If power fails, the wearer of a prosthetic hand presses this latch to free the thumb. Datum: the latch's pivot; x along the thumb's root, y toward its back, and the distance across from the thumb's middle plane.

- Pivot pin 4.96 mm; space for a plate across from −0.5 to 1.8.
- It holds a 3 mm pin at radius 6.5, −95 degrees, which pulls straight away from the pivot: 770 N at worst.
- At 395 N it must open with 40 N or less, and the returning pin must snap in.
- A 2 mm pin at radius 6, 188 degrees, is its rest. A lug, x 6.8 to 13.6, top at y −2.1, corner radius 1, must stop it after 18 degrees.
- Return spring 4.6 mm wide at x 10.2, 4.4 across, ending at y 6.2: 4.6 N, or 9 N pressed.
- Room for the finger: x up to 27.6, across up to 9.3.
- Ten a year.

The hook must neither open by itself nor jam. Its bearing face is therefore an arc about the pivot, at radius 8, so the pin's pull passes through the pivot and only friction resists. At a friction of 0.15 the effort is (59 N × 10.5 mm + 9 N × 10 mm)/24 mm = about 30 N.

That lever needs a long pad, pressed near its outer end. It reaches to x 26.7 and is 9 mm wide, with a crowned top for the fingertip. The rest of the latch is a plate 2 mm thick.

The barb passes the pin's middle by 0.7 mm, and its outer flank slopes, so the returning pin pushes it aside. The hook has 0.16 mm of play. One notch lies on the rest pin, and the arm's underside meets the lug's corner after 18 degrees; nothing needs adjusting.

It is milled from 420 stainless steel. The spring's seat is drilled while the block is solid, hook and pivot are cut in one set-up, and after hardening the eye is ground.

The part in CadQuery (millimetres):

```python
"""Release latch. Drawn about its pivot, with z across the hand: z is minus the brief's distance across."""

import math
import cadquery as cq

CRANK_R = 4
LINK_GAP = 0.2
LINK_EYE = 5
THUMB_BLADE = (-5.5, -0.5)
RELEASE_STEM = 3
LATCH_THICK = 2
LATCH_TRAVEL = 18
HOOK, HOOK_ANGLE, HOOK_BARB, HOOK_PLAY = 6.5, -95, 0.7, 0.16  # to the release pin, and how far the barb passes its middle
HOOK_BACK, LATCH_CHIN, LATCH_NECK = [(-2.9, -6.7, 3), (-2.8, -9.3, 1.7)], (2, -5, 0), (3.6, 7, -2.6)
LATCH_PAD, LATCH_PAD_TOP = [(7.9, 6.3, 1.3), (13.2, 5, 0), (17, 1.7, -4), (26, 4.8, 0.7), (10, -52.4, 60)], 8.7  # 30 N on it free a pinch of 95 N, at a friction of 0.15
LATCH_REST = (6, 188)  # circle and angle of the pin that it rests on
LATCH_LUG, LATCH_SEAT = ((6.8, 13.6), (-4.6, -2.1)), (10.2, -3.3, 4.4, 1.2)  # the spring's seat in the lug, facing the latch's own: x, y, across the hand, depth
RELEASE_SPRING = (4.6, 0.5, 9.5, 13, 6)  # outside, wire, fitted and free length, coils: 4.6 N, and 9 pressed


def polar(radius, degrees):
    return radius * math.cos(math.radians(degrees)), radius * math.sin(math.radians(degrees))


DOWEL = (2, 6)


def belt(level, *wheels):
    """The outline, at a level, that runs anticlockwise round circles (x, y, radius); a negative radius is a hollow, and 0 a corner."""
    pairs = list(zip(wheels, wheels[1:] + wheels[:1]))
    normals = [math.degrees(math.atan2(b[1] - a[1], b[0] - a[0]) - math.acos((a[2] - b[2]) / math.dist(a[:2], b[:2]))) for a, b in pairs]

    def on(wheel, angle):
        dx, dy = polar(wheel[2], angle)
        return wheel[0] + dx, wheel[1] + dy

    outline = cq.Workplane("XY", origin=(0, 0, level)).moveTo(*on(wheels[0], normals[-1]))
    for (a, b), before, after in zip(pairs, normals[-1:] + normals, normals):
        if a[2]:
            turn = (after - before) % 360 - 360 * (a[2] < 0)
            outline = outline.threePointArc(on(a, before + turn / 2), on(a, after))
        outline = outline.lineTo(*on(b, after))
    return outline.close()


def arc_slot(level, circle, angle, sweep, width):
    """A round-ended slot along a circle, to both sides of an angle."""
    start, end = angle - sweep, angle + sweep
    inner, outer = circle - width / 2, circle + width / 2

    def cap(at, turn):
        return cq.Vector(*polar(circle, at)) + cq.Vector(*polar(width / 2, at + turn))

    return (
        cq.Workplane("XY", origin=(0, 0, level))
        .moveTo(*polar(outer, start))
        .threePointArc(polar(outer, angle), polar(outer, end))
        .threePointArc(cap(end, 90), polar(inner, end))
        .threePointArc(polar(inner, angle), polar(inner, start))
        .threePointArc(cap(start, -90), polar(outer, start))
        .close()
    )


CRANK_FACE = THUMB_BLADE[1] + LINK_GAP
LATCH_FACE = CRANK_FACE + LATCH_THICK
RELEASE_POCKET = RELEASE_SPRING[0] + 0.3
SPRING_TOP, LUG_CORNER = LATCH_SEAT[1] + RELEASE_SPRING[2], 1


def latch_plate():
    """Hook and arm. The barb's flank slopes, so the returning pin turns it aside; the pressed arm lies on the lug's corner."""
    bearing, tip = HOOK + RELEASE_STEM / 2, 0.3
    barb = polar(bearing + tip / 2, HOOK_ANGLE + math.degrees((HOOK_BARB - tip) / bearing))
    (_, x), (_, y) = LATCH_LUG
    under = cq.Vector(x - LUG_CORNER, y - LUG_CORNER).dot(cq.Vector(*polar(1, 90 - LATCH_TRAVEL))) + LUG_CORNER
    (circle, angle), notch = LATCH_REST, DOWEL[0] / 2 + 0.05
    notches = [(*polar(circle, angle + turn), -notch) for turn in (0.5, LATCH_TRAVEL + 2)]
    outline = belt(
        -LATCH_FACE,
        (*polar(circle, angle - 20), 0.8), *notches, *HOOK_BACK, (*barb, tip), (barb[0] + tip, -HOOK, 0), LATCH_CHIN, (LATCH_LUG[0][0] + 1, under - 3, -3), (x + 1, under, 0),
        *LATCH_PAD[-2:], LATCH_PAD[0], LATCH_NECK, (0, 0, CRANK_R),
    )
    slot = arc_slot(-LATCH_FACE, HOOK - HOOK_PLAY / 2, HOOK_ANGLE + 29, 30, RELEASE_STEM + HOOK_PLAY)
    return outline.extrude(LATCH_THICK).cut(slot.extrude(LATCH_THICK))


x, _, across, depth = LATCH_SEAT
pad = belt(-LATCH_PAD_TOP, *LATCH_PAD).extrude(LATCH_PAD_TOP - LATCH_FACE)
eye = cq.Workplane("XY", origin=(0, 0, -LATCH_FACE)).circle(LINK_EYE / 2).extrude(LATCH_THICK)
pocket = cq.Workplane("XZ", origin=(x, SPRING_TOP, -across)).circle(RELEASE_POCKET / 2).extrude(depth + 1)

result = latch_plate().union(pad).cut(eye).cut(pocket)
```
